- Hides a circle of six countersunk M3 screws round the end of a robot arm's link.
- The link is 82 mm across. Its groove is 7 mm wide with a floor of 80.4 mm diameter, and a lip of full diameter, 1 mm wide, lies between groove and link end.
- The screw heads lie 0.15 mm below the groove's floor.
- It goes on after the screws, over the lip, and a service technician takes it off and refits it without tools that scratch paint.
- Wiped daily with a damp cloth, touched by greasy hands, indoors.
- Carries no load.
- Six a robot, 600 a year.

To pass the lip, the ring has to stretch from 78 to 82 mm, about 5%, and close again. That asks for rubber. NBR stands skin grease and machine oil, and a simple mould makes a closed ring with no joint to open.

With a bore of 80.4 mm, the same as the groove's floor, a ring doesn't grip: one moulded a few tenths large lies loose and bulges under the cloth. So this one is moulded with a bore of 78 mm. It then sits stretched by 3% and passes the lip at 5%, which NBR bears easily. That stretch narrows it to 6.7 mm in the groove, 0.15 mm clear at each side.

It is 1 mm thick in a groove 0.8 mm deep, so even stretched it stands nearly 0.2 mm proud and a fingertip can roll it out. Moulded 6.8 mm wide, it leaves 0.15 mm at each side of the groove once stretched, and lies flat. The outer edges are bevelled by 0.3 mm, so a cloth doesn't catch them.

CAD program (build123d, mm):

```python
"""Large seam ring. The black rubber band over a circle of radial screws."""

from dataclasses import dataclass
from build123d import *

@dataclass(frozen=True)
class JointSize:
    name: str
    d: float  # outside of the link
    seat: float  # bore of the link
    band: float  # bright band between the black rings
    ring: float  # width of a black ring
    screw: float
    screws: int  # in each radial circle
    rim_screw: float  # length of the radial screws
    hub_screw: float
    gear_d: float
    gear_deep: float
    gear_circle: float
    hub_d: float
    hub_circle: float
    ear_circle: float
    stator_d: float
    stator_long: float
    rotor_d: float
    mouth: float  # at a bend: from the arm's centre line to the barrel's mouth
    barrel: float  # to the barrel's closed end
    ear: float  # to the ear's outer face
    corner: float  # radius of the barrel's edge
    cap_d: float
    lead: float  # the motor's three leads together
    sleeve: float  # round them, where they pass the housings
    ratio: int
    rated: float  # N m at the joint
    peak: float
    speed: float
    dowel: tuple  # diameter and length of the two that pin reducer, output flange and ear together
    contacts: int  # of 6.5 A, for each pole of the supply, each with a core of its own
    brake: tuple  # diameter, and N m at the rotor
    grams: tuple  # reducer's fixed ring, output ring and wave generator; stator, rotor; brake and its hub

    output = property(lambda s: s.band + RUN_GAP)  # back of the output flange
    spigot = property(lambda s: s.ring + 2 * LIP)  # thickness of the output flange
    body_d = property(lambda s: s.seat - 2)
    web_back = property(lambda s: -s.gear_deep - WEB)
    stator_back = property(lambda s: s.web_back - s.stator_long)
    board_circle = property(lambda s: (s.body_d + s.stator_d) / 2)
    lead_at = property(lambda s: s.board_circle / 2)
    rim_grip = property(lambda s: s.rim_screw + SCREW_SUNK - s.groove_r + s.seat / 2)
    ear_corner = property(lambda s: round(0.7 * s.corner))
    groove_r = property(lambda s: s.d / 2 - RING_SUNK)
    dowel_deep = property(lambda s: s.dowel[1] - s.spigot - DOWEL_OUT)


LARGE = JointSize("Large", 82, 74, 5, 7, 3, 6, 8, 10, 63, 18, 55, 46, 33, 44, 60, 20, 38, 7, 72, 43, 16, 56, 3.5, 4, 100, 60, 130, 180, (4, 18), 4, (56, 0.8), (235, 130, 110, 215, 95, 105, 10))
RUN_GAP, LIP, RING_SUNK, RING_THICK, SCREW_SUNK = 0.5, 1, 0.8, 1, 0.15
RING_GRIP = 2.4  # off the diameter of the groove's floor: the ring is drawn as moulded, and sits stretched
WEB = 7
DOWEL_OUT = 3.5


def half_section(profile):
    with BuildSketch(Plane.XZ) as sketch:
        Polygon(*profile, align=None)
    return sketch.sketch


def seam_ring_profile(s):
    bore = s.groove_r - RING_GRIP / 2
    r, z = bore + RING_THICK, s.ring / 2 - 0.1
    return [(bore, -z), (r - 0.3, -z), (r, 0.3 - z), (r, z - 0.3), (r - 0.3, z), (bore, z)]


s = LARGE
profile = seam_ring_profile(s)

with BuildPart() as part:
    revolve(half_section(profile), Axis.Z)

result = part.part
```
